Two of these go into each camera adapter, 6,000 a year, one under and one over an aluminium focusing ring that turns by hand on a 30.9 mm tube, and they should give it a smooth, steady drag. Measured from the tube's axis, the upper one lies in a recess of 20 mm radius, with a steel wave spring directly on top of it; the lower one lies on a flat shoulder, where a fixed 2 mm pin stands at 19.1 mm, and touches the ring mainly on a narrow land from 17.3 to 18 mm. Each has 0.5 mm of height, carries about 14 N from that spring and runs in damping grease, indoors at 5 to 40 °C.

PET film slides quietly on the ring's anodised faces, keeps the steel spring off the upper one, and comes in an even thickness, so a flat 0.5 mm washer fills the height with no further work. The narrow land carries 14 N on about 78 mm², or 0.18 MPa, which is little for PET.

The hole is 31.3 mm, 0.4 over the tube, and the outside is 39.6 mm, 0.4 under the recess.

A round notch of 1.3 mm radius, centred 19.1 mm out, clears the pin by 0.3 mm and opens through the rim. It leaves 2.1 mm of film inside it, and the pin keeps the lower washer from turning with the ring. The upper place doesn't need the notch, but one shape for both means one tool and no mix-ups.

A steel-rule die cuts hole, notch and outline in one stroke. At 6,000 a year that cheap tool is enough.

The model, in OpenSCAD:

```openscad
// Thrust washer.

$fn = 192;

CLEAR = 0.2;                                    // between pieces that only pass each other
STOP_R = 19.1;
STOP_D = 2;
WASHER_ID = 31.3;
WASHER_OD = 39.6;
WASHER_T = 0.5;
STOP_W = STOP_D + CLEAR;

module washer() {
    linear_extrude(WASHER_T)
        difference() {
            circle(d = WASHER_OD);
            circle(d = WASHER_ID);
            translate([STOP_R, 0])              // notch for the stop pin
                circle(r = STOP_W / 2 + CLEAR);
        }
}

washer();
```
